In a pneumatic actuator, a rack slides along inside a 72 mm anodised bore. We need the piece between the rack's back and the bore wall, which takes the side thrust.

Take the point midway between two 3 mm holes in the rack's back as datum. The holes are 5 mm deep and lie 6.5 mm either side, across the rack. There the back is 32.1 mm from the bore's axis, and it slopes away from the axis by 0.6° toward the piston head. It consists of two lands, flat from 4 to 9 mm either side of the middle. Along the rack, 17 mm is free toward its tail and 46 mm toward the head.

The thrust reaches 2.5 kN at 8 bar with the valve stuck. Travel is 25 mm a stroke, greased. Volume: 6,000 a year.

It is a sliding block under load, so I mould it in acetal, which runs well on anodised aluminium.

The running face follows the bore at 71.8 mm diameter, 0.1 mm clear a side. The pad is 24 mm long and 18 mm wide. On the bore, less the arrow sunk in the face, that spreads 2.5 kN over about 420 mm², or 6.0 MPa. On the two lands, less their holes, it is about 225 mm², or 11 MPa. Both are modest for acetal.

The back is tilted by the rack's 0.6°, so it lies flat on both lands. In the middle the pad is 3.8 mm thick. Two pegs of 2.85 mm drop into the 3 mm holes and carry it along with the rack. They need no glue or clip: the bore wall leaves the pad no room to lift off its 3.6 mm pegs.

The pegs also let the pad drop in end for end. Turned round, its thick end is 3.91 mm in a gap of 3.76 mm, so it binds on the bore by 0.15 mm. An arrow on the running face therefore points toward the piston head, 6 mm long and sunk 0.3 mm. It stays in sight until the piston enters the bore, and the pad is still 3.5 mm thick under it.

CAD program (FreeCAD, mm):

```python
"""Rack pad. Origin on the bore's axis, +x toward the piston head; the datum between the rack's holes is at (-14, -32.1, 0)."""

import math
import FreeCAD as App
import Part
from FreeCAD import Vector


def pairs(*points):
    return [(x, side * y) for x, y in points for side in (-1, 1)]


BORE = 72
HEAD_X = 32
RACK_RIB = 32
RACK_RIB_Z = 6.5
PAD_X = -14
PAD_W = 18
PAD_PIN = 3
PAD_PINS = pairs((PAD_X, RACK_RIB_Z))


def tan(degrees):
    return math.tan(math.radians(degrees))


def prism(points, direction):
    return Part.Face(Part.makePolygon(points + points[:1])).extrude(direction)


# Carries the rack's side thrust on the bore, which keeps its two pegs in the rack
back = -RACK_RIB - 0.6 + (HEAD_X - PAD_X) * tan(0.6)
section = prism(
    [
        Vector(x, y, -PAD_W / 2)
        for x, y in [
            (PAD_X - 12, back + 12 * tan(0.6)),
            (PAD_X + 12, back - 12 * tan(0.6)),
            (PAD_X + 11.8, -BORE / 2),
            (PAD_X - 11.8, -BORE / 2),
        ]
    ],
    Vector(0, 0, PAD_W),
)
pegs = [
    Part.makeCylinder((PAD_PIN - 0.15) / 2, 4.5, Vector(x, -RACK_RIB - 1, z), Vector(0, 1, 0))
    for x, z in PAD_PINS
]
# Sunk 0.3 mm into the running face; points toward the piston head, as the pad fits only one way round
arrow = prism(
    [
        Vector(x, -(BORE - 0.2) / 2 + 0.3, z)
        for x, z in [
            (PAD_X - 3, -0.5),
            (PAD_X, -0.5),
            (PAD_X, -2),
            (PAD_X + 3, 0),
            (PAD_X, 2),
            (PAD_X, 0.5),
            (PAD_X - 3, 0.5),
        ]
    ],
    Vector(0, -1, 0),
)
pad = Part.makeCylinder((BORE - 0.2) / 2, 24, Vector(PAD_X - 12, 0, 0), Vector(1, 0, 0))
pad = pad.common(section).multiFuse(pegs).cut(arrow).removeSplitter()

result = pad
Part.show(result)
```
